Two small gearmotors lie across the front of a pet robot, one a side, with their back ends in the open between the tracks. Each needs a cover against dust, hair and fingers.

Datum: the motor's axis and the robot's middle plane. The fender's flat wall is 19 mm from that plane. Against it lies the motor holder's round flange, 19.7 mm across and 1.8 mm thick, which has to be clamped there. The wall has pilot holes for 2 mm screws, 8.6 mm above and below the axis, with 4 mm of material. They go right through; behind them the drive wheel is hollow and leaves over 10 mm for the screws' points. The motor is 12 mm wide and 10 mm high, and its terminals reach to 6.6 mm from the middle plane. Two leads of 0.8 mm go out low and to the rear.

The chassis leaves a radius of 12.2 mm round the axis. The opposite motor has the same room on its side of the plane. Between the two, a screw boss of the chassis reaches 2.2 mm to each side of the plane. Motor torque is 0.06 N m at most. Yearly need: 100,000, left and right together.

The cover is a round ABS cup, 23.6 mm across at the fender, which leaves 0.4 mm to the chassis. It ends 4.4 mm from the middle plane. With a 1.8 mm wall, that puts its inside 0.4 mm beyond the terminals.

Two tubes inside press on the holder's flange, so that one pair of 2 x 10 screws fixes cover and motor together. If the rim met the fender at the same moment, a flange or tube that comes out 0.1 mm short would leave the motor loose, so the rim stands back by 0.2 mm, at 18.8 mm from the middle plane. That leaves a slit of 0.2 mm at the rim and, round the corner, one of 0.15 mm about the flange; hair hardly passes them, but a little fine dust can. The motor's torque loads each screw with only 0.06 / 0.0172 = 3.5 N. The heads sit in wells that open at the cup's end, with 2.6 mm of plastic under them, and the screwdriver reaches them there while the two fenders are still apart.

The rim has two notches for the leads, 45° above and below the rear. One is always low, whichever way up the cover is fitted, so a single mould serves both sides. Beside the flange each notch leaves a hole of 2.4 x 3.7 mm, and the leads fill little of the lower one, so left open, both would let in hair and dust. A dab of hot-melt glue closes each once the cover is screwed on, flush with its outside, as the chassis is only 0.4 mm away. Silicone won't do: its vapour fouls the motor's brushes. The cup draws off its core along the axis, with 0.55° of draft.

The model, in CadQuery:

```python
"""Motor cover."""

import math
import cadquery as cq

CLEAR = 2.3
FENDER_IN = 19
BARREL_R, BARREL_END, BARREL_WALL, BARREL_SCREW_R = 11.8, 4.4, 1.8, 8.6
CRADLE_FLANGE = 1.8
RIM_GAP = 0.2  # keeps the rim off the fender, so that the tubes clamp the flange


def slope(degrees):
    return math.tan(math.radians(degrees))


def peg(at, d, length, draft):
    """A round post or hole of diameter d at its start, which runs along -X and narrows by the draft."""
    cone = cq.Solid.makeCone(d / 2, d / 2 - length * slope(draft), length, cq.Vector(*at), cq.Vector(-1, 0, 0))
    return cq.Workplane(obj=cone)


seat, length = FENDER_IN - CRADLE_FLANGE, FENDER_IN - BARREL_END
places = [(0, up * BARREL_SCREW_R) for up in (1, -1)]

cavity = peg((FENDER_IN, 0, 0), 2 * (BARREL_R - BARREL_WALL), length - BARREL_WALL, 0.55)
for y, z in places:
    cavity = cavity.cut(peg((seat, y, z), 6.4, length, -0.55))

cover = (
    peg((FENDER_IN - RIM_GAP, 0, 0), 2 * BARREL_R, length - RIM_GAP, 0.55)
    .faces("<X")
    .edges()
    .fillet(0.4)
    .cut(cavity)
)
for y, z in places:
    cover = cover.cut(peg((seat - 2.6, y, z), 4.05, 12, -0.55))
cover = cover.cut(cq.Workplane("YZ").pushPoints(places).circle(CLEAR / 2).extrude(FENDER_IN))

# notches for the lead; hot-melt glue closes both after fitting
more = 2 * 6 * slope(2)
notch = (
    cq.Workplane("YZ", origin=(FENDER_IN - 5.5, BARREL_R - 1, 0))
    .rect(3.4, 2.4)
    .workplane(offset=6)
    .rect(3.4 + more, 2.4 + more)
    .loft(ruled=True)
)
for up in (1, -1):
    cover = cover.cut(notch.rotate((0, 0, 0), (1, 0, 0), up * 45))

result = cover
```
